- Leads the moving end of a small energy chain, which lies above a fixed beam, from a slide that runs below the beam.
- Datum: midway between two M3 threads in the slide's top plate, in x; beam's front edge y = 0 (rear positive); slide's top face z = 0. All in mm.
- Threads: x ±6, y 2.3.
- Beam: from y 0 backward, z 22 to 26.
- Chain end: mouth at x 2, centre z 33, link 12 high, its front side at y −5, held there by two small screws at x −3, 6 apart in height.
- A thin bundle of wires comes up from the slide and must be tied just before it enters the chain.
- The slide travels 290 along x and reverses at every sweep. The chain weighs 14 g, so forces are small.
- 1,200 a year.

The bracket has to pass in front of the beam without touching it over the whole travel. An upright strip with a foot turned back under the beam does that. It is 2 mm galvanised steel with one bend. Its rear face stands 5.2 mm in front of the beam and 0.2 mm from the chain's side, which the two screws pull up.

The strip is 21 mm wide and 41 mm high, so it ends 2 mm above the chain's link. The chain pulls along x, in the plane of the sheet, where a strip this wide hardly bends. That's why the sheet stands parallel to the beam's front edge and not across it.

The foot is 13.5 mm deep with two 3.4 mm holes, and its screw heads stay well below the beam. A slot of 5 × 2.4 mm beside the chain's mouth takes a cable tie, so the wires can't be dragged at the point where they start to flex.

The part in CadQuery (millimetres):

```python
"""Chain bracket. It carries the chain's moving end. The brief's datum lies at x 8, y 35, z 326 here; the axes point the same way."""

import cadquery as cq

Y = cq.Vector(0, 1, 0)
Z = cq.Vector(0, 0, 1)
SIDES = (-1, 1)
STEEL = 2
ALU = 4
BEAM_Z = 348
CLAMP_T = 9
CHAIN = (10, 12, 7)
CHAIN_END = cq.Vector(10, 35, 359)
RAIL_H = 13
STAGE_Z = BEAM_Z - RAIL_H - CLAMP_T - ALU

MAST_SCREWS = [(CHAIN_END.x - 2 + s * 6, CHAIN_END.y + 2.3) for s in SIDES]


def angle(corner, out, up, width, root, leg, t, r=None):
    """Bent sheet: root runs along out to the outside corner, and leg rises from there along up."""
    r = r or t
    return (
        cq.Workplane(cq.Plane(corner, xDir=out, normal=out.cross(up)))
        .moveTo(-root, 0)
        .lineTo(-t - r, 0)
        .tangentArcPoint((0, t + r), relative=False)
        .lineTo(0, leg)
        .lineTo(-t, leg)
        .lineTo(-t, t + r)
        .tangentArcPoint((-t - r, t), relative=False)
        .lineTo(-root, t)
        .close()
        .extrude(width / 2, both=True)
    )


face, foot = CHAIN_END.y - CHAIN[0] / 2 - 0.2 - STEEL, STAGE_Z + ALU
bracket = angle((CHAIN_END.x - 2, face, foot), -Y, Z, 21, 13.5, CHAIN_END.z + CHAIN[1] / 2 + 2 - foot, STEEL)
bracket = bracket.cut(
    cq.Workplane("XY", origin=(0, 0, foot)).pushPoints(MAST_SCREWS).circle(3.4 / 2).extrude(STEEL)
)
# for the tie
bracket = bracket.cut(
    cq.Workplane("XZ", origin=(CHAIN_END.x + 3, face, CHAIN_END.z - 4)).slot2D(5, 2.4).extrude(-STEEL)
)
bracket = bracket.cut(
    cq.Workplane("XZ", origin=(0, face, 0))
    .pushPoints([(CHAIN_END.x - 5, CHAIN_END.z + s * 3) for s in SIDES])
    .circle(2.4 / 2)
    .extrude(-STEEL)
)

result = bracket
```
